At the robot's shoulder a flat cable loops over the front of an aluminium link, and we want it covered. The cover also guides the gripper's cable. It turns with the link and carries no load beyond a tug on that cable.

Use the joint's axis on the link's front face as origin: x towards the chest, y up, z forward. The face is an 80 mm disc with M3 threads at (18, −4) and (−18, 4). The loop stands up to 8 mm off it and leaves on the outer side at y = −17, with a plug of 13 x 6 mm that must pass. A second disc of the link stands upright at x = −42 and juts forward.

The gripper's cable is 4 mm thick. It runs roughly up and down past (−27, 22, 39), must slide lengthwise, and should come out without tools. One cover a year.

A thin dome with a cable eye on it would need a costly mould, so for one piece I print it in PA12 powder. The nylon is also springy enough for a snap-in eye.

The dome is 40 mm high with a 2.5 mm wall. It clears the cable loop easily and brings the eye out to the gripper cable's line. In width it stays about 38 mm to each side of the axis, which leaves some 4 mm to the upright disc.

The eye has a 6 mm bore, so the 4 mm cable slides freely. Its mouth is 3.2 mm wide: the cable's soft jacket squeezes through by hand but does not fall out.

Two 10 mm bosses stand on the link's face, with the M3 heads sunk inside them. A notch in the outer rim, 16 mm wide and 9 mm high, lets the flat cable out and its plug through.

The model, in build123d:

```python
"""Shoulder cover."""

import math
from functools import cache
from build123d import *

CLEAR = {2.5: 2.9, 3: 3.4, 4: 4.5, 5: 5.5, 6: 6.6}
COUNTERBORE = {2.5: 5.2, 3: 6.5, 4: 8, 5: 9.2}
FLAT_WAY = (16, 8)
DOWN = Rot(0, 0, 0)
SIDES = (1, -1)
HANGING = (Align.CENTER, Align.CENTER, Align.MAX)
AXES = {"x": (1, 0, 0), "y": (0, 1, 0), "z": (0, 0, 1)}
CUT = Mode.SUBTRACT


def seats(way, *points):
    """Screw seats at these points, all pointing one way."""
    return [Pos(*p) * way for p in points]


def past(pattern, distance):
    """A pattern moved on along its shanks."""
    return [p * Pos(0, 0, -distance) for p in pattern]


SHOULDER_DROP = 17
COVER_WALL, COVER_BOSS = 2.5, 10
shoulder_cover_screws = seats(DOWN, *[(s * 18, -s * 4, 6) for s in SIDES])


def outline(corners):
    """A closed sketch through corners (u, v), or (u, v, radius) where they are rounded."""
    with BuildSketch() as sketch:
        Polygon(*[c[:2] for c in corners], align=None)
        for u, v, radius in (c for c in corners if len(c) == 3):
            fillet(sketch.vertices().sort_by_distance((u, v, 0))[0], radius)
    return sketch.sketch


def both(half):
    """The corners of a symmetric outline, from those of its right half. Points on a straight middle stretch drop out."""
    ends = [c for c, nearby in ((half[0], half[1]), (half[-1], half[-2])) if c[0] == 0 and c[1] == nearby[1]]
    half = [c for c in half if c not in ends]
    return half + [(-c[0], *c[1:]) for c in reversed(half) if c[0]]


def panel(u0, u1, v0, v1, radius=0):
    """A rectangular sketch."""
    return outline([(u, v, radius) if radius else (u, v) for u, v in ((u0, v0), (u1, v0), (u1, v1), (u0, v1))])


def hull(*circles):
    """A sketch drawn tight round two circles (u, v, radius)."""
    (u0, v0, r0), (u1, v1, r1) = circles
    heading, spread = math.atan2(v1 - v0, u1 - u0), math.acos((r0 - r1) / math.hypot(u1 - u0, v1 - v0))
    touch = [(u + r * math.cos(heading + s * spread), v + r * math.sin(heading + s * spread)) for (u, v, r), s in zip((circles[0], circles[1], circles[1], circles[0]), (-1, -1, 1, 1))]
    with BuildSketch() as sketch:
        Polygon(*touch, align=None)
        for u, v, r in circles:
            with Locations((u, v)):
                Circle(r)
    return sketch.sketch


def plane(axis, at):
    """The sketch plane across an axis: (y, z) across x, (x, z) across y, (x, y) across z."""
    return {"x": Plane.YZ.offset(at), "y": Plane.XZ.offset(-at), "z": Plane.XY.offset(at)}[axis]


def prism(axis, start, end, sketch, mode=Mode.ADD):
    extrude(plane(axis, start) * sketch, amount=end - start, dir=AXES[axis], mode=mode)


def rod(axis, start, end, d, at=(0, 0), mode=Mode.ADD):
    with BuildSketch() as sketch:
        with Locations(at):
            Circle(d / 2)
    prism(axis, start, end, sketch.sketch, mode)


def drill(pattern, d, depth, start=0, mode=CUT):
    """A round hole along each shank of a pattern; with Mode.ADD, a boss."""
    with Locations(*past(pattern, start)):
        Cylinder(d / 2, depth, align=HANGING, mode=mode)


def counterbore(pattern, d, grip, reach):
    """A clearance hole under each seat, and room for the head above it."""
    drill(pattern, CLEAR[d], grip)
    drill(pattern, COUNTERBORE[d], reach, -reach)


def contour(half, inset=0.0, size=1.0):
    """A smooth closed curve through a symmetric rim, drawn in by inset and then shrunk to size about its middle."""
    low, high, wide = min(v for _, v in half), max(v for _, v in half), max(u for u, _ in half)
    middle, across, up = (low + high) / 2, size * (1 - inset / wide), size * (1 - 2 * inset / (high - low))
    return Wire([Edge.make_spline([Vector(u * across, middle + (v - middle) * up) for u, v in both(half)], periodic=True)])


DOME = ((0, 1), (0.3, 0.985), (0.58, 0.92), (0.8, 0.8), (0.94, 0.62), (1, 0.42))  # height and size of the sections of a cover


def dome(half, height, wall=0.0, rows=DOME):
    """The body of a cover that stands on z = 0; with wall, the room inside it."""
    foot = -0.5 if wall else 0
    return Solid.make_loft([Pos(0, 0, foot + (height - wall - foot) * h) * contour(half, wall, size) for h, size in rows])


def hollow(room, pattern, boss, reach=60):
    """Hollows a cover, and leaves a boss round each of its screws."""
    with BuildPart() as cavity:
        add(room)
        drill(pattern, boss, 2 * reach, -reach)
    add(cavity.part, mode=CUT)


def cover(rim, height, screws, grip):
    """A domed shell with a boss and a sunk screw at each seat."""
    add(dome(rim, height))
    hollow(dome(rim, height, COVER_WALL), screws, COVER_BOSS)
    counterbore(screws, 3, grip + 1, height)


def cable_eye(at):
    """A lug that the gripper's cable snaps into and slides in, along the lug's z."""
    with BuildPart() as lug:
        prism("z", -4, 4, hull((0, 0, 5.5), (0, -9, 5)))
        rod("z", -4, 4, 6, mode=CUT)
        prism("z", -4, 4, panel(-1.6, 1.6, 0, 6), CUT)
    add(at * lug.part)


SHOULDER_EYE = Pos(-27, 22, 39) * Rot(90, 0, 0) * Rot(0, 0, 35)


@cache
def make_shoulder_cover():
    with BuildPart() as p:
        cover([(0, 44), (22, 39), (35, 22), (38, 0), (37, -26), (27, -47), (0, -54)], 40, shoulder_cover_screws, 6)
        cable_eye(SHOULDER_EYE)
        prism("x", -40, -26, panel(-SHOULDER_DROP - FLAT_WAY[0] / 2, FLAT_WAY[0] / 2 - SHOULDER_DROP, -2, FLAT_WAY[1] + 1, 2), CUT)  # notch for the flat cable and its plug
    return p.part


result = make_shoulder_cover()
```
